- What it does: gives a small indoor robot grip on tables and smooth floors.
- It goes on a plastic rim 8 mm wide. In the middle of the rim is a rib 55.9 mm in diameter and 5 mm wide, with edges rounded to 0.5 mm. Beside the rib the rim measures 49.8 mm.
- The axle is 30 mm above the floor.
- Each wheel carries 1.25 N, and up to 2.5 N on uneven ground. It should grip until about 0.04 N m at the normal load.
- Pupils put it on by hand, without glue, and it must stay on when the robot turns on the spot and scrubs sideways.
- It may not stand out beyond the rim's sides.
- Quantity: 12,000 a year.

No glue means that the tyre must hold by tension and shape. I mould it in silicone with a groove of 54.9 mm, 1 mm under the rib, so it stretches by 1.8%. A lip on each side reaches down beside the rib and stops the tyre from walking off in a turn.

It is 7.6 mm wide, 0.2 mm inside the rim on each side. The tread is 5.8 mm wide, with sloping shoulders. Moulded at 60 mm, it grows to about 61 mm on the rim, which raises the axle by half a millimetre. Across the tread run 160 grooves, 0.5 mm wide and 0.35 mm deep, which leave fine ribs. The grip on real floors has to be tested.

The groove is an undercut. The tyre is therefore compression moulded round a loose core, and stretched off it by hand after the cure.

The part in build123d (millimetres):

```python
"""Tyre."""

from build123d import *

WHEEL_D = 60
RIM_LIP_R = 24.9
RIB_D = 55.9
RIB_W = 5
RIB_EDGE_R = 0.5
TYRE_W, TREAD_W, TREAD_RIBS, TREAD_GROOVE, SHOULDER_R = 7.6, 5.8, 160, (0.5, 0.35), 27.6
TYRE_GRIP = 0.5  # groove and lips are moulded 2% under the rim and stretched onto it


def level(z):
    return Plane.XY.offset(z)


tread_r, groove_r, lip_r = WHEEL_D / 2, RIB_D / 2 - TYRE_GRIP, RIM_LIP_R - TYRE_GRIP
side = [(groove_r, RIB_W / 2), (lip_r, RIB_W / 2), (lip_r, TYRE_W / 2), (SHOULDER_R, TYRE_W / 2), (tread_r, TREAD_W / 2)]
with BuildPart() as tyre:
    with BuildSketch(Plane.XZ) as section:
        Polygon(*[(r, -z) for r, z in side], *reversed(side), align=None)
        fillet(section.vertices().filter_by(lambda v: abs(v.X - groove_r) < 0.01), RIB_EDGE_R)
        fillet(section.vertices().filter_by(lambda v: abs(v.X - SHOULDER_R) < 0.01), 4 * RIB_EDGE_R)
    revolve(axis=Axis.Z)
    with BuildSketch(level(-TYRE_W / 2)):
        with PolarLocations(tread_r, TREAD_RIBS, start_angle=180 / TREAD_RIBS):
            Rectangle(2 * TREAD_GROOVE[1], TREAD_GROOVE[0])
    extrude(amount=TYRE_W, mode=Mode.SUBTRACT)

result = tyre.part
```
